- Barrel of a hand air pump that hangs inside a sprayer's tank.
- A piston with an O-ring of 3.53 mm cord runs in a 36 mm bore. The ring measures up to 37.3 mm across before it enters, and is pushed in from the upper end.
- Datum: the lower end. The ring's centre travels from 8.3 to 202.7 mm.
- A head and a foot, both of PP, close the ends. Their shoulders stand 206 mm apart, and each holds the outer 10 mm of the barrel.
- Barrel and holders must pass a 57 mm neck. Leave 3 mm a side for the holders.
- Tank pressure of 3 bar acts outside for days, with atmospheric pressure inside.
- Wet with garden chemicals, up to 40 °C.
- 100,000 a year.

The ring needs a parallel, smooth bore over almost the whole length. A moulded barrel with half a degree of draft would widen by 2 × 206 × tan 0.5° = 3.6 mm, so this is an extruded PP tube, sawn to 206 mm. PP also welds to the head and foot.

The wall is 3.5 mm, for a 43 mm outside. Outside pressure tries to flatten the tube. With a long-term modulus of 400 MPa it buckles at about 119 × (3.5 / 19.75)³ = 0.66 MPa, twice the load. A 2 mm wall would give way at 0.14 MPa.

A sawn edge would cut the ring. Each end therefore gets a turned 20 degree lead-in, 2 mm long, with a 37.46 mm mouth that takes the largest ring. A 2 mm radius blends it into the bore and ends 2.4 mm from the end, clear of the ring's travel. Both ends are alike, so the barrel can't be fitted upside down.

CAD program (FreeCAD, mm):

```python
"""Cylinder."""

from math import radians, sqrt, tan
import FreeCAD as App
import Part
from FreeCAD import Vector

WALL = 2.5
NECK_THREAD = (57, 61, 6, 2, 15, 2)
NECK_RING = (60, 5)
NECK_GLAND = 0.85
TANK_WALL = 4.5
NECK_R = 33
FUNNEL_Z = 341.5
SEAT_SKIM = 0.3
SEAT_APEX = FUNNEL_Z + (TANK_WALL - SEAT_SKIM) * sqrt(2) - NECK_R  # of the seat's 45 degree cone
SEAT_Z = SEAT_APEX + NECK_THREAD[1] / 2
BORE = 36
BARREL_WALL = 3.5
LEAD_IN, LEAD_ANGLE, LEAD_BLEND = 2, 20, 2  # the piston ring's lead-in to ISO 3601-2: length, angle and radius into the bore
BARREL_MOUTH = BORE + 2 * LEAD_IN * tan(radians(LEAD_ANGLE))
STROKE = 190
FLANGE_Z = SEAT_Z + NECK_GLAND * NECK_RING[1] / (2 - sqrt(2))
HEAD_DEPTH = 30
COLLAR_H = 15
CAP_T = 3
GUIDE_L = 47
CAP_Z = FLANGE_Z + COLLAR_H + CAP_T
PISTON_H = 13
PISTON_Z = CAP_Z - GUIDE_L - STROKE - PISTON_H
FLOOR_Z = PISTON_Z - 4 - WALL
BARREL_D, BARREL_L = BORE + 2 * BARREL_WALL, FLANGE_Z - HEAD_DEPTH - FLOOR_Z - WALL

# The pump's barrel keeps the smooth bore of its extrusion
# A one-piece barrel needs a core without draft, which the shop's moulds don't take; head and foot are therefore welded on
cylinder = Part.makeCylinder(BARREL_D / 2, BARREL_L).cut(Part.makeCylinder(BORE / 2, BARREL_L))

# Both ends have the ring's lead-in, so that the barrel is welded in either way up
lead_in = Part.makeCone(BARREL_MOUTH / 2, BORE / 2, LEAD_IN)
cylinder = cylinder.cut(lead_in).cut(lead_in.mirror(Vector(0, 0, BARREL_L / 2), Vector(0, 0, 1)))
blend_edges = [
    e for e in cylinder.Edges
    if isinstance(e.Curve, Part.Circle) and abs(e.Curve.Radius - BORE / 2) < 1e-4
]
cylinder = cylinder.makeFillet(LEAD_BLEND, blend_edges)

result = cylinder
Part.show(result)
```
